- 3,000 a year, for a robot joint: the shaft joins motor, brake and the wave generator of a strain wave gear.
- Datum: the wave generator's rear face, z = 0, z toward the brake.
- Wave generator: z = −14 to 0, D-bore 19 mm with its flat 9 mm from the axis; it must not shift or run out by more than 0.02 mm. In front of it 2 mm is free.
- Lip seal for a 20 mm shaft: z = 3 to 7.
- Ball bearings, bore 20, 7 wide: from z = 7.2 and from z = 41. A spring loads the rear one forward with 150 N.
- Magnet rotor, bore 23: z = 16.5 to 36.5.
- Brake hub and code ring, D-bore 19: z = 50 to 57.5.
- A 14 mm tube passes through the middle, turning the other way.
- 3,000 rpm; 0.85 N m from the motor, 1.6 N m at its peak; 1.2 N m from the brake. Greased on the gear side.

Torque hardly matters here. In the 19 mm ends, the motor's peak of 1.6 N m causes about 2 MPa of shear. The diameters come from what goes on the shaft and through it: a 15 mm bore clears the tube by 0.5 mm all round and leaves 2.5 mm of wall under the bearings.

The seal's lip needs a hard track and the bearings need close seats, so I turn the shaft from 42CrMo4, harden the track and grind the seats.

Diameters step up from both ends to a 26 mm collar, so every piece slides on from its own side to a stop. The rotor stops on the collar; each bearing stops on the rotor's 23 mm seat.

The nose is 19.01 mm, a light press that keeps the wave generator true. A retaining ring in a 0.7 mm groove holds it back against its shoulder. Flats 0.5 mm deep at both ends drive the D-bores.

CAD program (build123d, mm):

```python
"""Large rotor shaft. Here z = 0 is the front end of the nose, 15.5 mm in front of the brief's datum; z runs toward the brake."""

from types import SimpleNamespace
from build123d import *

FIT = 0.02
PILOT = 0.07
LEAD_IN = 0.3
RELIEF = 0.2
RECESS = 2
MOUTH_PLAY = 0.4
GLAND = 1.6
BEARING_RECESS = 1
TUBE_STEP = 0.4
SPIGOT = 2
SEAL_LIP = 0.8
CLIP_W = 0.7
FLUTE_R = 3
QUARTERS = (0, 90, 180, 270)
SLEEVE_FLANGE, SLEEVE_WALL, REAR_WALL, END_TURNS, WASHER_T, BEARING_LIP = 2, 2, 4, 4, 0.7, 1
FLAT = 0.5
WAVE_RECESS = 5
SHAFT_NOSE = 1.5
BRAKE_HUB_Z = 5
SHAFT_END = 12.5


def joint_size(**sizes):
    """A joint's sizes, with those that follow from them. Heights (_z) run along the joint's axis toward the brake; the shaft begins at shaft_z."""
    j = SimpleNamespace(**sizes)
    j.branch_d, j.flange_d, j.cap_circle, j.bore = j.d - 1, j.d - 6, j.d - 8, j.d - 12
    j.flange_circle, j.mouth, j.seal_groove = j.bore, j.flange_d + MOUTH_PLAY, j.flange_d - PILOT + 2 * GLAND
    j.rim_z = j.neck + j.rim
    j.bearing_z = j.flange_t - BEARING_RECESS
    j.hub_z = j.bearing_z + j.bearing_w
    j.spline_z = j.hub_z + j.cup_l
    j.plate_z = j.spline_z + j.spline_t
    j.sleeve_z = j.plate_z + j.plate_t
    j.web_z = j.sleeve_z + SLEEVE_FLANGE
    j.room_z = j.web_z + j.web_t
    j.seal_z = j.plate_z + SPIGOT + RELIEF + SEAL_LIP
    j.ball_z = j.seal_z + j.seal_w + RELIEF
    j.clip_z = j.ball_z + j.ball_w
    j.stator_z = j.clip_z + 2.3
    j.wall_z = j.stator_z + j.stack + END_TURNS + 0.5
    j.rear_z = j.wall_z + REAR_WALL
    j.wave_z = j.hub_z + j.hub_t + j.hub_m + 1.5
    j.shaft_z = j.wave_z + WAVE_RECESS - SHAFT_NOSE
    j.shaft_end_d, j.tube_end_d, j.ball_boss, j.brake_hex = j.journal - 1, j.tube_d - TUBE_STEP, j.ball_d + 4, j.journal + 3
    j.shaft_groove = j.shaft_end_d - 0.8
    j.boss_top = j.ball_w + WASHER_T + BEARING_LIP - REAR_WALL
    j.sleeve_d = j.stator_d + 2 * SLEEVE_WALL
    j.lug_circle, j.flute_root = (j.sleeve_d + j.bore) / 2, j.flange_circle / 2 - FLUTE_R
    j.housing_angles = [quarter + angle for quarter in QUARTERS for angle in j.lug_screws]
    j.sleeve_angles = [quarter + j.sleeve_start for quarter in QUARTERS[1:]]
    j.face_thread = j.arm_screw - ARM_FLANGE - RECESS + 1.2
    return j


ARM_FLANGE = 3.5
LARGE = joint_size(
    name="Large", d=88, neck=63, branch=54, rim=50.5, cap_h=15.5, cap_screw=20,
    face_circle=65, face_m=4, arm_screw=12, flange_screws=12, pocket_d=54, flange_t=6, boss_d=36, boss_h=3, tube_d=14, tube_seal_d=26,
    inner_d=50, outer_d=70, bearing_w=12, gear_bore=16,  # crossed roller bearing
    gear=20, cup_d=50.4, cup_l=21.5, hub_d=33, hub_t=3.5, hub_circle=24, hub_screws=8, hub_m=5, hub_screw=25, dowel_circle=28, hub_dowel=20, wave_hub=30,
    spline_d=70, spline_t=7.5, spline_pilot=54, spline_spigot=3, spline_circle=62, spline_screws=16, spline_screw=40, spline_seat=2.8, spline_spot=6,  # the high-torque size 20's flange
    plate_t=6, flute_w=7, web_t=4.5, housing_m=3, housing_screw=12, lug_screws=(8.5, 38.5, 51.5, 81.5), lug_dowel=16, sleeve_start=17,
    stator_d=60, stator_bore=38, stack=20, journal=20, rotor_seat=23, shaft_bore=15, ball="6804", ball_d=32, ball_w=7, preload=150, seal_d=26, seal_w=4,
    brake_d=50, post_r=28, x_ring="042", motor_nm=0.85, brake_nm=1.2, rated=64, peak=107)
CUT = Mode.SUBTRACT


def section(*corners):
    """A half section through the axis, from its corners (diameter, height)."""
    with BuildSketch(Plane.XZ) as sketch:
        Polygon(*[(d / 2, z) for d, z in corners], align=None)
    return sketch.sketch


def rims(builder, *places):
    """The round edges about the axis at these (diameter, height)."""
    return [e for e in builder.edges().filter_by(GeomType.CIRCLE)
            if any(abs(2 * e.radius - d) < 0.001 and (e.arc_center - Vector(0, 0, z)).length < 0.001 for d, z in places)]


j = LARGE
stock = 0

nose, end, journal, seat = (d + 2 * stock for d in (j.shaft_end_d + FIT / 2, j.shaft_end_d - FIT, j.journal + FIT / 2, j.rotor_seat - 2 * FIT))
collar = j.rotor_seat + 3
wave, front, rotor, rear, hub, top = (z - j.shaft_z for z in (j.plate_z, j.clip_z, j.stator_z, j.wall_z, j.rear_z + BRAKE_HUB_Z, j.rear_z + SHAFT_END))
with BuildPart() as part:
    revolve(section((j.shaft_bore, 0), (nose, 0), (nose, wave), (journal, wave), (journal, front), (seat, front), (seat, rotor - 1), (collar, rotor - 1), (collar, rotor),
                    (seat, rotor), (seat, rear), (journal, rear), (journal, hub), (end, hub), (end, top), (j.shaft_bore, top)), Axis.Z)
    revolve(section((j.shaft_groove, SHAFT_NOSE - CLIP_W), (collar, SHAFT_NOSE - CLIP_W), (collar, SHAFT_NOSE), (j.shaft_groove, SHAFT_NOSE)), Axis.Z, mode=CUT)
    chamfer(rims(part, (nose, 0), (end, top), (journal, wave), (journal, hub), (seat, rear)), LEAD_IN + stock / 2)
    for z, length in ((0, wave), (hub, top - hub)):
        with Locations((j.shaft_end_d / 2 - FLAT, 0, z)):
            Box(2 * FLAT, j.journal, length, align=(Align.MIN, Align.CENTER, Align.MIN), mode=CUT)

result = part.part
```
